- One of four columns that hold a gear-carrying top plate over a base. Their equal length sets how deep the gears mesh.
- Datum: floor of the lower socket, on the column's axis.
- Lower socket: 10.0 mm in diameter, 2.5 deep. An M5 screw enters the column by 8.5 mm.
- Upper socket: 10.1 mm in diameter, 2.5 deep, its floor at 145 mm. A shim, nominally 0.5 thick, lies between. An M5 screw enters by 8.3 mm.
- Load: 10 N of weight, and up to 125 N sideways at the upper end, which may turn a little in its softer plate.
- A table passes 21 mm from the column's side.
- Dry indoor use, in full view and often touched.
- Twelve are needed a year.

Length and squareness count most here, and both come naturally from a lathe. The post is 303 bar, which cuts cleanly, needs no paint and can be polished.

It is 144.5 mm long, so the 0.5 mm shim fills the distance between socket floors and can be changed to set the mesh. All four are faced to length as a set. Each end has a spigot 9.97 mm in diameter and 3 mm long, 0.5 mm longer than its socket, so the post seats on its end face. Spigot, face and thread are cut in one chucking, which keeps them square.

The M5 threads are 12.5 mm deep. If the upper end turns freely, 125 N over 140 mm bends the lower spigot with 17.5 N m. On its drilled section of 91 mm³ that is 192 MPa, close to the yield of soft 303, so this must be tested.

The model, in build123d:

```python
"""Post."""

from build123d import *

TAP_DRILL = {2: 1.6, 3: 2.5, 4: 3.3, 5: 4.2}
FINE_BREAK = 0.3
POST_D = 10
HEADROOM = 140
SOCKET_DEEP = 2.5
SPIGOT_D = 9.97
SPIGOT_L = 3
SHIM_T = 0.5
POST_THREAD, POST_DRILLED = 12.5, 15
POST_L = HEADROOM + 2 * SOCKET_DEEP - SHIM_T
UP, DOWN = (Align.CENTER, Align.CENTER, Align.MIN), (Align.CENTER, Align.CENTER, Align.MAX)


def aim(point, outward):
    """A place on a face: +z looks out of it, and holes and shanks go in along -z."""
    return Plane(point, z_dir=outward).location


def blind_thread(size, threaded, drilled):
    """The room of a blind tapped hole that enters at z = 0."""
    with BuildPart() as hole:
        Cylinder(size / 2, threaded, align=DOWN)
        Cylinder(TAP_DRILL[size] / 2, drilled, align=DOWN)
    return hole.part


with BuildPart() as post:
    Cylinder(SPIGOT_D / 2, POST_L, align=UP)
    chamfer(post.edges().filter_by(GeomType.CIRCLE), FINE_BREAK)
    with Locations((0, 0, POST_L / 2)):
        Cylinder(POST_D / 2, POST_L - 2 * SPIGOT_L)
    with Locations(aim((0, 0, 0), (0, 0, -1)), aim((0, 0, POST_L), (0, 0, 1))):
        add(blind_thread(5, POST_THREAD, POST_DRILLED), mode=Mode.SUBTRACT)

result = post.part
```
